- Contact under a floor robot through which its dock charges it.
- Datum: centre of the contact face, z up into the robot.
- Seat: a plastic wall 2 mm thick, from z = 0.4 to 2.4, on a pedestal of 22 by 24 mm. Two slots go through it, 5.2 mm wide, from y = 8.4 to 9.5 and from -8.4 to -9.5.
- Inside the pedestal there is free room of about 18 by 20 mm, where a lead is soldered on.
- The dock's sprung contact presses from below and may land 6 mm off centre either way.
- 20 V, 1.2 A. Damp floors, wiping at every docking.
- 600,000 a year, two to a robot.

The face must stay clean and conduct for years on damp floors. I stamp it from 0.4 mm brass, which bends and solders well, and nickel-plate it against tarnish. A progressive die suits 600,000 a year.

Without its tabs the plate is 16 by 16 mm, and the flat contact face within its rounded edge is 15.4 by 15.4 mm. That is 7.7 mm from the centre each way, 1.7 mm more than the docking error. Its corners are rounded.

At front and rear a 5 mm tab turns up, 18 mm over both. The tabs pass through the slots and are folded inward over the 2 mm wall, so the plate holds itself without screw or glue. The lead is soldered to a folded tab, inside and out of the wet.

The bends have an inner radius of 0.4 mm, equal to the sheet, which brass takes without cracking. Outside they are round, so the dock's contact slides over them as the robot drives on. But they are only 5 mm wide, and the contact may come 6 mm off centre. More than 2.5 mm off, it meets the plate's front edge, which stands 0.4 mm below the pedestal. A square edge there would scrape the contact at every docking, so the plate's lower edge has a radius of 0.3 mm all round except at the tabs, coined in the same die.

The model, in build123d:

```python
"""Charge plate."""

import math
from functools import cache
from build123d import *

THIN = 2.0
DRAFT = 0.6
PLATE_W = 16.0
PLATE_L = 18.0
PLATE_T = 0.4


def outline(*corners):
    """A polygon; a third number rounds that corner."""
    points = [c[:2] for c in corners]
    clockwise = sum(a[0] * b[1] - b[0] * a[1] for a, b in zip(points, points[1:] + points[:1])) < 0
    with BuildSketch() as sketch:
        Polygon(*(points[::-1] if clockwise else points), align=None)
        for x, y, r in (c for c in corners if len(c) == 3):
            fillet(sketch.vertices().sort_by_distance((x, y, 0))[0], r)
    return sketch.sketch


def rect(x0, x1, y0, y1, r=0.0):
    with BuildSketch() as sketch, Locations(((x0 + x1) / 2, (y0 + y1) / 2)):
        if r:
            RectangleRounded(abs(x1 - x0), abs(y1 - y0), r)
        else:
            Rectangle(abs(x1 - x0), abs(y1 - y0))
    return sketch.sketch


def prisms(sketches, z0, z1, on=Plane.XY, draft=DRAFT):
    """Sketches on a plane, extruded from level z0 to z1; they narrow toward z1 by the draft."""
    way, start = on.z_dir * math.copysign(1, z1 - z0), on.offset(z0)
    solids = []
    for sketch in sketches if isinstance(sketches, list) else [sketches]:
        for face in (start * sketch).faces():
            solid = Solid.extrude(face, way * abs(z1 - z0))
            if draft:
                solid = solid.draft([f for f in solid.faces() if abs(f.normal_at().dot(way)) < 0.01], Plane(start.origin, z_dir=way), draft)
            solids.append(solid)
    return solids


def pad(sketches, z0, z1, on=Plane.XY, draft=DRAFT):
    add(prisms(sketches, z0, z1, on, draft))


def across(section, x0, x1):
    """A section in y and z, run from x0 to x1."""
    return prisms(section, x0, x1, Plane.YZ, draft=0)[0]


PLATE_TAB_W, PLATE_TAB_H, PLATE_BODY = 5.0, 4.9, 8.0
PLATE_EDGE = 0.3  # coined radius of the lower edge, over which the dock's contact slides beside the tabs


@cache
def make_charge_plate(folded=True):
    """Its two tabs are folded over inside the pedestal."""
    t, half, top = PLATE_T, PLATE_L / 2, PLATE_T + THIN
    straight = [(half, 0, 2 * t), (half, PLATE_TAB_H), (half - t, PLATE_TAB_H), (half - t, t, t)]
    hooked = [(half, 0, 2 * t), (half, top + t, 2 * t), (half - 2.8, top + t), (half - 2.8, top), (half - t, top, t), (half - t, t, t)]
    tab = hooked if folded else straight
    with BuildPart() as plate:
        pad(rect(-PLATE_W / 2, PLATE_W / 2, -PLATE_BODY, PLATE_BODY, 0.8), 0, t, draft=0)
        fillet(plate.edges().group_by(Axis.Z)[0], PLATE_EDGE)
        add(across(outline(*tab, *((-c[0], *c[1:]) for c in tab[::-1])), -PLATE_TAB_W / 2, PLATE_TAB_W / 2))
    return plate.part


result = make_charge_plate()
```
